This plate closes the elbow reducer of a large robot and carries its motor. The axis is horizontal; z = 0 is the reducer's flange face.

Reducer side: flange 356 mm across, with a 296 mm spigot standing 8 mm proud and an O-ring just outside it. The flange is 28 mm thick and has sixteen clearance holes for M12 on 326 mm, the first at 11.25°. They lead to threads in the robot's turret. The 55 mm input shaft ends at z 22 and needs a 55 × 72 × 8 lip seal.

Motor side, face at z 32: 114.3 mm pilot, 4 mm long; four M12 on 200 mm at 45°; flange 180 mm square. The motor weighs 24 kg, is 246 mm long and gives 71 N·m at peak.

The grease room behind needs a filling nipple and an air vent at its top. The plate must come off without prying. 150 a year.

A disc that is nearly all turned faces suits ductile iron: sand-cast as a plain blank, turned on both sides, then drilled. The motor's load is small, about 24 × 9.81 × 0.12 = 28 N·m of overhang, so threads and seats set the thickness.

A 296 mm recess, 9 mm deep, centres the plate on the 8 mm spigot and lets the flange faces meet. That leaves a 23 mm web, in which the motor's M12 threads are 15 mm deep and stay blind, so no grease follows the screws. The web also holds the 72 mm seal bore and the motor's pilot.

The rim is only 22 mm thick, with the screw heads sunk 10 mm into it.

Nipple and vent sit 125 mm from the axis. There they clear the motor's flange yet still open into the grease room. Two M10 threads between the rim's holes jack the plate off.

The part in CadQuery (millimetres):

```python
"""Elbow motor plate."""

import math
import cadquery as cq

PITCH = {12: 1.75}
CLEARANCE = {12: 13.5}
DRILL_POINT = 140
GREASE_PLUG = (14, 10)
INPUT_SEAL = 72
MOTOR_PILOT = 114.3
MOTOR_CIRCLE = 200
MOTOR_SCREW = 12
CASE = 296
FLANGE = 356
FLANGE_CIRCLE = 326
STEP = 296
MOTOR_PLATE = 32
PLATE_RIM = 22
NIPPLE_RADIUS = 125
EDGE = 1

# The half section, with its square outer corners chamfered.
section = [
    (FLANGE / 2 - EDGE, 0),
    (FLANGE / 2, EDGE),
    (FLANGE / 2, PLATE_RIM - EDGE),
    (FLANGE / 2 - EDGE, PLATE_RIM),
    (STEP / 2 + 3, PLATE_RIM),
    (STEP / 2, MOTOR_PLATE),
    (MOTOR_PILOT / 2 + EDGE, MOTOR_PLATE),
    (MOTOR_PILOT / 2, MOTOR_PLATE - EDGE),
    (MOTOR_PILOT / 2, MOTOR_PLATE - 6),
    (INPUT_SEAL / 2 + EDGE, MOTOR_PLATE - 6),
    (INPUT_SEAL / 2, MOTOR_PLATE - 6 - EDGE),
    (INPUT_SEAL / 2, 9 + EDGE),
    (INPUT_SEAL / 2 + EDGE, 9),
    (CASE / 2, 9),
    (CASE / 2, EDGE),
    (CASE / 2 + EDGE, 0),
]

# A blind tapped hole for a motor screw, with its mouth at the origin.
depth = 15
drill = round(MOTOR_SCREW - PITCH[MOTOR_SCREW] + 0.001, 1)
drilled = depth + 2 * PITCH[MOTOR_SCREW]
point_rise = drill / 2 / math.tan(math.radians(DRILL_POINT / 2))
motor_hole = (
    cq.Workplane("XZ")
    .polyline([
        (0, 0),
        (MOTOR_SCREW / 2, 0),
        (MOTOR_SCREW / 2, -depth),
        (drill / 2, -depth),
        (drill / 2, -drilled),
        (0, -drilled - point_rise),
    ])
    .close()
    .revolve(360, (0, 0), (0, 1))
    .val()
)

rim = cq.Workplane("XY", origin=(0, 0, PLATE_RIM))
top = cq.Workplane("XY", origin=(0, 0, MOTOR_PLATE))

result = (
    cq.Workplane("XZ")
    .polyline(section)
    .close()
    .revolve(360, (0, 0), (0, 1))
    # flange screws and jacking screws
    .copyWorkplane(rim)
    .polarArray(FLANGE_CIRCLE / 2, 11.25, 360, 16)
    .cboreHole(CLEARANCE[12], 20, 10)
    .copyWorkplane(rim)
    .polarArray(FLANGE_CIRCLE / 2, 0, 360, 2)
    .hole(10)
    # motor screws
    .copyWorkplane(top)
    .polarArray(MOTOR_CIRCLE / 2, 45, 360, 4)
    .eachpoint(lambda loc: motor_hole.moved(loc), True, combine="cut")
    # grease nipple
    .copyWorkplane(top)
    .pushPoints([(NIPPLE_RADIUS, 0)])
    .hole(6)
    # The plug above the motor, which lets the air out at the first filling.
    .copyWorkplane(top)
    .pushPoints([(0, NIPPLE_RADIUS)])
    .hole(GREASE_PLUG[0])
)
```
